Four round steel legs, 16 mm thick, stand inside a robot's skirt and lean inward by 8.8 degrees toward the top. I want one tie that joins them 560 mm above the floor and keeps them in step, welded up with the rest of the frame.

At that height the leg axes lie 149 mm from the robot's centre line, at 60, 120, 240 and 300 degrees from straight back. The space between the legs is taken by cables. Outside them there is room to a radius of 190 mm.

Directly behind, a service door opens: leave at least 240 mm clear there for hands. Each leg carries a few hundred newtons along its length; the tie sees only what evens the legs out. Dry indoor air. 100 a year.

The legs' inside is occupied, so the tie runs round their outside. Rod of 8 mm in S235, rolled to an open ring, touches all four legs with one bend radius and welds to them directly. Flat straps between the legs would be three pieces instead of one.

The radius follows from the legs. Their axes are at 149.1 mm; half of both diameters, 12 mm, measured across the 8.8 degree lean adds 12.1 mm, so the rod's centre line runs at 161.3 mm. Its outside, 165 mm, stays well within the room.

The ring spans 252 degrees and leaves 108 degrees open at the back. Its ends stop 6 degrees past the rear legs, about 17 mm, which is enough for a weld on both sides of the leg. The gap is about 254 mm clear. The hoop is powder coated with the finished frame.

CAD program (CadQuery, mm):

```python
"""Upper hoop. The origin is on the robot's centre line, 560 mm above the floor, with z up.
One end lies on +x, which is straight back; in the frame the hoop is turned 54 degrees about z, so that its gap faces the door."""

import math
import cadquery as cq

SHELL_WALL = 4
WAIST_Z = 808
DECK_Z = 191
DECK_T = 4
DECK_TOP = DECK_Z + DECK_T
PLATE5_T = 5
LEG_D = 16
LEG_FOOT_R = 205
LEG_TOP_R = 112
LEG_Z = DECK_TOP + PLATE5_T
WAIST_PLATE_Z = WAIST_Z - SHELL_WALL - PLATE5_T
LEG_LEAN = math.degrees(math.atan2(LEG_FOOT_R - LEG_TOP_R, WAIST_PLATE_Z - LEG_Z))
HOOP_D, HOOP_HEIGHTS, HOOP_GAP = 8, (340, 560), 108  # the last: degrees left open behind the door, for hands


def cos(angle):
    return math.cos(math.radians(angle))


def tan(angle):
    return math.tan(math.radians(angle))


def leg_radius(z):
    return LEG_FOOT_R - (z - LEG_Z) * tan(LEG_LEAN)


def hoop_radius(z):
    return leg_radius(z) + (LEG_D + HOOP_D) / 2 / cos(LEG_LEAN)


z = HOOP_HEIGHTS[1]

wire = (
    cq.Workplane("XZ")
    .moveTo(hoop_radius(z), 0)
    .circle(HOOP_D / 2)
    .revolve(360 - HOOP_GAP, (0, 0, 0), (0, 1, 0))
)

result = wire
```
